Three times a year we need a rainproof cover for a drone's autopilot and control board, which stand on a flat metal floor. From the floor's centre, the stack takes 131 x 87 mm and is 103 mm high, and its wiring bulges to 83 mm left and right. Cables enter through two upright rubber walls, 5 mm thick and 104 mm wide, which reach 141 mm above the floor and are centred 71 mm fore and aft. They stand there first, and the cover comes down over them. Four M4 screws come up through the floor at 81 mm sideways and 65 mm fore and aft. A 2 mm foam gasket lies on the floor and should be squeezed to 1.3 mm. Frame members leave 200 mm across and 160 mm lengthwise, and the space is open above until the cover is on. Only then is a deck fitted, 214 mm above the floor.

A deep box with grooves inside would need a mould or many joints. At three a year I print it in PA12 powder, which needs neither tooling nor supports.

The body is 176 x 144 x 150 mm with 2 mm walls, so 86 mm is free to each side for the wiring. Each end has a groove, open at the bottom, that slides down over its rubber wall. It has 0.2 mm of play and overlaps the rubber by 3 mm at the sides and top. Walls of 2 mm enclose the groove, which makes the case 151 mm long there.

Four corner bosses take threaded inserts for the M4 screws. Each ends in an 8 mm foot, 1.3 mm high, which stops on the floor. The gasket is then squeezed by the right amount however hard the screws are tightened. The upper edges are rounded to 6 mm.

CAD program (build123d, mm):

```python
"""Avionics case."""

from build123d import *

CORNERS = [(1, 1), (-1, -1), (-1, 1), (1, -1)]  # rear right, front left, rear left, front right
BOTH = (1, -1)
ON_FLOOR = (Align.CENTER, Align.CENTER, Align.MIN)
HOOD_WALL = 2
HOOD_R = 8
HOOD_BOSS_INSET = 7
HOOD_FOOT_D = 8
GASKET_SQUEEZED = 1.3
GROMMET_T = 5
GROMMET_LAP = 3
GROMMET_PLAY = 0.2
CASE, CASE_GROMMET = (176, 144, 150), (104, 141)


def grid(size, y=0):
    """The four corners of a rectangle about (0, y)."""
    return [(sx * size[0] / 2, y + sy * size[1] / 2) for sx, sy in CORNERS]


def hood_bosses(size, y=0):
    return grid((size[0] - 2 * HOOD_BOSS_INSET, size[1] - 2 * HOOD_BOSS_INSET), y)


def grommet_y(size):
    return (size[1] - HOOD_WALL) / 2


def slab(length, width, height, radius, z=0):
    with BuildPart() as solid:
        with BuildSketch(Plane.XY.offset(z)):
            RectangleRounded(length, width, radius)
        extrude(amount=height)
    return solid.part


size = CASE
grommet_size = CASE_GROMMET

width, thickness, height = grommet_size[0] + GROMMET_PLAY, GROMMET_T + GROMMET_PLAY, grommet_size[1] - GASKET_SQUEEZED
with BuildPart() as shell:
    add(slab(*size[:2], size[2] - GASKET_SQUEEZED, HOOD_R, GASKET_SQUEEZED))
    fillet(shell.edges().group_by(Axis.Z)[-1], HOOD_R - 2)
    offset(amount=-HOOD_WALL, openings=shell.faces().sort_by(Axis.Z)[0])
    with Locations(*[(0, way * grommet_y(size), GASKET_SQUEEZED) for way in BOTH]):
        Box(width + 2 * HOOD_WALL, thickness + 2 * HOOD_WALL, height + HOOD_WALL, align=ON_FLOOR)
        Box(width, thickness, height, align=ON_FLOOR, mode=Mode.SUBTRACT)
        Box(width - 2 * GROMMET_LAP, 2 * thickness, height - GROMMET_LAP, align=ON_FLOOR, mode=Mode.SUBTRACT)
    with Locations(*hood_bosses(size)):
        with Locations((0, 0, GASKET_SQUEEZED)):
            Cylinder(6, 13, align=ON_FLOOR)
        Cylinder(HOOD_FOOT_D / 2, GASKET_SQUEEZED, align=ON_FLOOR)
        Cylinder(2.5, 10, align=ON_FLOOR, mode=Mode.SUBTRACT)

result = shell.part
```
